Each wheel of a toy robot glows through a cover on its outer side, lit from behind through open spokes; 400,000 covers a year are needed. Measured outward from the wheel's face, the wheel offers a round recess 58.3 across and 0.9 deep and a central hub 6.9 across that ends at 7.5, with a small moulding mark 1.65 off its centre, and from the hub an M2 thread runs on to 12.0. A lock nut, 4 across flats and 2.2 high, goes on that thread and constantly holds back 17 to 20 N from a spring inside the wheel, while the outside meets furniture, fingers and falls from 850 mm.

Light and knocks together point to clear polycarbonate, moulded in a polished cavity. The outside is cut into flat facets, on rings of 24 down to 12 corners, which scatter the coloured light. The inside is a plain sphere, leaving a wall of about 1.8 mm.

The dome is 58 mm across and rises 12 mm, level with the thread's end. A 6.4 mm well, open to the outside, takes the nut. The floor under it rests on the hub in a ring 1.9 mm thick, so the spring's 20 N stays between nut and hub and does not bend the dome. A pocket 0.5 mm deep and 4.4 mm across clears the moulding mark and leaves 1.4 mm under the nut.

The skirt enters the recess but stops 0.3 mm above its floor. If it touched first, the nut would bow the dome. The gate sits on a flat of the skirt, hidden by the wheel.

CAD program (CadQuery, mm):

```python
"""Dome. About the axle; z runs outward from the robot's middle, and the wheel's face is at z = 54.4."""

import math
import cadquery as cq

wall = 1.6
draft = 1
gate_flat = 0.5
wheel_x = 45.4
wheel_width = 9
hub_end = 61.9
hub_gate_r = 1.65
hub_gate_d = 1
dome_r, dome_top = 29, 66.6
dome_skirt = 0.6  # ends clear of the floor of its recess, so that the nut clamps the hub alone
dome_rings = [(29, 24), (25.5, 24), (21, 18), (15.5, 18), (10, 12), (4.5, 12)]  # radius, facets
nut_x, nut_well = hub_end + gate_flat + 1.4, 6.4  # an M2 lock nut holds wheel and dome against the clutch spring
shaft_thread = 2


def polar(r, angle):
    return r * math.cos(math.radians(angle)), r * math.sin(math.radians(angle))


def pin(z, d, length, widen=0):
    """A round pin, d across at its start, that widens by an angle."""
    return cq.Workplane(origin=(0, 0, z)).circle(d / 2).extrude(length, taper=-widen)


def facets_between(lower, upper, lower_shift, upper_shift):
    """The triangles between two rings of corners, in order of the middles of their edges."""
    n, m = len(lower), len(upper)
    i = j = 0
    facets = []
    while i < n or j < m:
        if j == m or (i < n and (i + 0.5 + lower_shift) / n <= (j + 0.5 + upper_shift) / m):
            facets.append([lower[i % n], lower[(i + 1) % n], upper[j % m]])
            i += 1
        else:
            facets.append([upper[j % m], lower[i % n], upper[(j + 1) % m]])
            j += 1
    return facets


rim = wheel_x + wheel_width
r = (dome_r**2 + (dome_top - rim) ** 2) / (2 * (dome_top - rim))
corners = [
    [(*polar(ring, 360 * (k + row % 2 / 2) / count), dome_top - r + math.sqrt(r**2 - ring**2)) for k in range(count)]
    for row, (ring, count) in enumerate(dome_rings)
]
skirt = [(x, y, rim - dome_skirt) for x, y, z in corners[0]]

facets = [skirt[::-1], corners[-1]]
for k in range(len(skirt)):
    n = (k + 1) % len(skirt)
    facets.append([skirt[k], skirt[n], corners[0][n], corners[0][k]])
for row in range(len(corners) - 1):
    facets += facets_between(corners[row], corners[row + 1], row % 2 / 2, (row + 1) % 2 / 2)

faces = [cq.Face.makeFromWires(cq.Wire.makePolygon([cq.Vector(*p) for p in facet], close=True)) for facet in facets]
body = cq.Workplane(obj=cq.Solid.makeSolid(cq.Shell.makeShell(faces)))

dome_room = cq.Workplane(origin=(0, 0, dome_top - r)).sphere(r - wall - 0.4)
hub = pin(hub_end, nut_well + 2.6, 5.5, draft)

dome = (
    body.cut(dome_room.cut(hub))
    .cut(pin(nut_x, nut_well, 4, draft))
    .cut(pin(hub_end - 1, shaft_thread + 0.2, 4))
)

# A pocket over the wheel's gate, and a flat on one corner of the skirt for the dome's own
flat = cq.Workplane(origin=(dome_r - gate_flat, 0, wheel_x)).box(
    gate_flat + 1, 18, dome_top - wheel_x, centered=(False, True, False)
)
dome = dome.cut(pin(hub_end, 2 * hub_gate_r + hub_gate_d + 0.1, gate_flat)).cut(flat)

result = dome
```
